- Protects the flight electronics on top of a camera drone from knocks, grass and fingers.
- It rests on four standoffs with M3 studs, equally spaced at 34.5 mm radius. Heights are from their tops.
- Beneath is a board 53 mm square with 4 mm corners, its top at -6.8 mm. A satellite aerial in its middle rises to -0.5 mm and must see the sky.
- The next board's top is at -18.4 mm. Technicians plug leads into its edges with the cover on.
- Nuts on the studs hold it, and it comes off for repairs.
- Dry weather, sunlight, and rotor wash all round.
- 300 a year.

Satellite signals must pass, so metal and carbon are out. At 300 a year an injection mould is hard to justify. I vacuum-form the cover from 1.5 mm clear PETG over a raised tool, trim the skirt and drill four 3.5 mm holes in a jig. The wall ends up about 1 mm thick.

Inside, the cover is 42 mm in radius. The board's corners reach 35.8 mm, so they stay clear. The flat rim rests on the standoffs. Within 26 mm radius the middle rises by 9 mm, because a flat top would lie only 0.5 mm above the aerial.

The skirt hangs 12 mm down. It covers the upper board's edge and leaves 6.4 mm above the lower one for plugs. It slopes 5 degrees outward, so the cover comes off the tool.

CAD program (build123d, mm):

```python
"""Cover."""

import math
from build123d import *

ARMS = 8
ARM_STEP = 360 / ARMS
TOWER_R = 34.5  # the cover's four standoffs stand between the drone's eight arms
COVER_R, COVER_SKIRT, COVER_DRAFT, COVER_T, CROWN_R, CROWN_H = 42, 12, 5, 1, 26, 9  # plugs reach the flight board under the skirt


def cover_form(wall=0.0, skirt=COVER_SKIRT):
    """The solid inside the cover, or with its wall; z = 0 is where it sits on its standoffs."""
    r = COVER_R + wall
    with BuildPart() as part:
        with BuildSketch(Plane.XZ) as section:
            with BuildLine():
                Polyline((0, CROWN_H + wall), (0, -skirt), (r + skirt * math.tan(math.radians(COVER_DRAFT)), -skirt), (r, wall), (CROWN_R + wall / 3, wall))
                TangentArc((0, CROWN_H + wall), (CROWN_R + wall / 3, wall), tangent=(1, 0))
            make_face()
            fillet([v for v in section.vertices() if math.isclose(v.X, r)], 4 + wall)
            fillet([v for v in section.vertices() if math.isclose(v.X, CROWN_R + wall / 3)], 4 - wall)
        revolve(axis=Axis.Z)
    return part.part


outside, inside = cover_form(COVER_T), cover_form()
with BuildPart() as part:
    add(outside)
    add(inside, mode=Mode.SUBTRACT)
    with PolarLocations(TOWER_R, 4, ARM_STEP / 2):
        Hole(3.5 / 2)

result = part.part
```
